- Closes the outer end of a drone's arm, where it takes knocks in handling.
- The arm is a tube, 30 mm outside and 28.6 inside. Its end lies flush with the face of a motor block that surrounds it, 40 mm high.
- A nylon carrier is bonded into the cap from inside. It has a disc 24.6 across and 2 thick, level with the tube's end, and a bush 10.6 across that runs outward along the axis to 1.5 beyond the end. Six motor leads pass through the bush.
- The leads turn back 13.5 mm outside the tube's end, so the cap must stay well short of that.
- The cap pulls out together with the carrier, so it must slide and not jam.
- Yearly need: 120.

A round part that takes knocks and must slide in a thin tube suits turning, and 6061-T6 is light and hard enough.

The flange is 33 mm across and 1.5 thick. It covers the tube's edge and overlaps the block's face by 1.5 all round, so a knock goes into the block as well. The spigot is 28.4 mm across, 0.2 less than the bore, and 6 long, with a 0.5 chamfer to lead it in.

Inside, a 25 mm bore takes the carrier's disc and an 11 mm hole its bush, each with 0.4 of play for glue. The spigot's wall is then 1.7 mm.

The spigot and both bores are cut in the first chucking, so they run true to each other. The cap is then held by the spigot for the outer face and its chamfers.

The model, in FreeCAD:

```python
"""End cap."""

import FreeCAD as App
import Part
from FreeCAD import Vector

BOND = 0.2
LEAD_IN = 0.5
TUBE_D, TUBE_WALL = 30, 0.7
CAP_D, CAP_T, CAP_SPIGOT, CAP_HOLE, CAP_BORE = 33, 1.5, 6, 11, 25
CAP_SPIGOT_D = TUBE_D - 2 * TUBE_WALL - BOND


def half_section(*points):
    """An outline of (radius, height) points, to be revolved about z."""
    corners = [Vector(r, 0, z) for r, z in points]
    return Part.Face(Part.makePolygon(corners + corners[:1]))


CAP_PROFILE = [(CAP_HOLE / 2, 0), (CAP_BORE / 2, 0), (CAP_BORE / 2, -CAP_SPIGOT), (CAP_SPIGOT_D / 2 - LEAD_IN, -CAP_SPIGOT),
               (CAP_SPIGOT_D / 2, LEAD_IN - CAP_SPIGOT), (CAP_SPIGOT_D / 2, 0), (CAP_D / 2, 0),
               (CAP_D / 2, CAP_T - LEAD_IN), (CAP_D / 2 - LEAD_IN, CAP_T), (CAP_HOLE / 2 + LEAD_IN, CAP_T), (CAP_HOLE / 2, CAP_T - LEAD_IN)]

cap = half_section(*CAP_PROFILE).revolve(Vector(0, 0, 0), Vector(0, 0, 1), 360)

result = cap
Part.show(result)
```
